- The last gear of a two-stage servo gearbox, running in oil.
- It meshes with a pinion of 21 teeth: normal module 2, pressure angle 20°, helix 15° right-handed, 38 mm wide. The axes are 110.775 mm apart and the ratio is 86:21.
- The pair may have 0.12 mm of play at the pitch circle, shared equally.
- Stations from the gearbox's mounting face: pinion 43 to 81; shaft shoulder, 66 across, at 79; spacer, 66 across, ending at 45.
- The shaft's seat is 60.08 mm over its last 24 mm. Its key is 12 wide and stands 3 mm proud.
- It enters the case through an opening 188 × 72 mm.
- Peak torque 586 N m, reversing, at up to 516 rpm.
- The shop cannot grind teeth. The whole unit should stay light.
- Yearly need: 300.

Eighty-six left-handed teeth give the ratio, and the tips measure 182 mm, which passes the opening with 3 mm to spare on each side. The face is 34 wide, 2 mm inside the pinion at both ends, so small axial errors cost no contact.

At peak the teeth carry 586 / 0.089 = 6.6 kN. Over 34 × 2 mm that is 97 MPa, or about 290 MPa at the root. A through-hardened alloy steel would bear that, but the flanks decide. With 362 for steel on steel and the tooth shape, and the pinion's pitch diameter of 43.5, they press at 362 × √(6580 / (34 × 43.5) × 107 / 86), or about 850 MPa, where such a steel lasts only to about 750. This calls for case-hardened 16MnCr5, hobbed and then hardened, with only the bore ground. Each tooth is 0.06 mm thin for its share of the play.

A 10 mm recess on each side, between diameters 90 and 156, saves about 2 kg and leaves a 14 mm web. The rim keeps 8.5 mm under the teeth, over four modules. The hub keeps a 15 mm wall to take the tight shaft. Its keyway is 3.3 deep, so the key never touches the top.

The part in CadQuery (millimetres):

```python
"""Output wheel. z = 0 is its face on the spacer, at station 45; z rises away from the mounting face."""

import math
import cadquery as cq

MODULE, PRESSURE_ANGLE, BACKLASH, TIP_EDGE = 2, 20, 0.06, 1
OUTPUT_TEETH = 86
SECOND_HELIX = 15


def pitch_d(teeth, helix):
    return MODULE * teeth / math.cos(math.radians(helix))


def polar(radius, angle):
    return radius * math.cos(math.radians(angle)), radius * math.sin(math.radians(angle))


OUTPUT_WHEEL_W = 34
OUTPUT_WHEEL_BORE = 60
WHEEL_HUB_D, WHEEL_RIM_D, WHEEL_RECESS, WHEEL_RECESS_R = 90, 156, 10, 3.05
OUTPUT_KEY = (12, 8, 28, 5, 3.3)


def hub_keyway(width, reach, length):
    """A keyway through a bore, on the piece's +x side."""
    return cq.Workplane("XY").box(reach, width, length, centered=(False, True, False))


def helical_teeth(teeth, helix, width):
    """An involute gear, right-handed for a positive helix, with a tooth on +x at half its width."""
    pitch = pitch_d(teeth, helix) / 2
    pressure = math.atan(math.tan(math.radians(PRESSURE_ANGLE)) / math.cos(math.radians(helix)))
    base, root, tip = pitch * math.cos(pressure), pitch - 1.25 * MODULE, pitch + MODULE
    twist = math.degrees(width * math.tan(math.radians(helix)) / pitch)

    def half_tooth(r):
        rolled = math.acos(min(base / r, 1))
        return math.degrees(math.pi / (2 * teeth) - BACKLASH / (2 * pitch) + math.tan(pressure) - pressure - math.tan(rolled) + rolled)

    radii = [root + (tip - root) * k / 6 for k in range(7)]
    section = cq.Workplane("XY")
    for k in range(teeth):
        turn = 360 * k / teeth - twist / 2
        rising = [polar(r, turn - half_tooth(r)) for r in radii]
        falling = [polar(r, turn + half_tooth(r)) for r in reversed(radii)]
        section = section.lineTo(*rising[0]) if k else section.moveTo(*rising[0])
        section = (
            section.spline(rising[1:], includeCurrent=True)
            .lineTo(*falling[0])
            .spline(falling[1:], includeCurrent=True)
        )
    gear = section.close().twistExtrude(width, twist, combine=False)

    ends = cq.Workplane("XY").circle(tip + 1).extrude(width).edges("%CIRCLE").chamfer(TIP_EDGE + 1)
    return gear.intersect(ends)


bore_r = OUTPUT_WHEEL_BORE / 2
bore = (
    cq.Workplane("XZ")
    .polyline([
        (0, 0),
        (bore_r + 1, 0),
        (bore_r, 1),
        (bore_r, OUTPUT_WHEEL_W - 1),
        (bore_r + 1, OUTPUT_WHEEL_W),
        (0, OUTPUT_WHEEL_W),
    ])
    .close()
    .revolve(360, (0, 0, 0), (0, 1, 0))
)

recess = (
    cq.Workplane("XY")
    .workplane(offset=-WHEEL_RECESS)
    .circle(WHEEL_RIM_D / 2)
    .circle(WHEEL_HUB_D / 2)
    .extrude(2 * WHEEL_RECESS)
    .edges("%CIRCLE")
    .fillet(WHEEL_RECESS_R)
)

wheel = (
    helical_teeth(OUTPUT_TEETH, -SECOND_HELIX, OUTPUT_WHEEL_W)
    .cut(bore)
    .cut(recess)
    .cut(recess.translate((0, 0, OUTPUT_WHEEL_W)))
    .cut(hub_keyway(OUTPUT_KEY[0], OUTPUT_WHEEL_BORE / 2 + OUTPUT_KEY[4], OUTPUT_WHEEL_W))
)

result = wheel
```
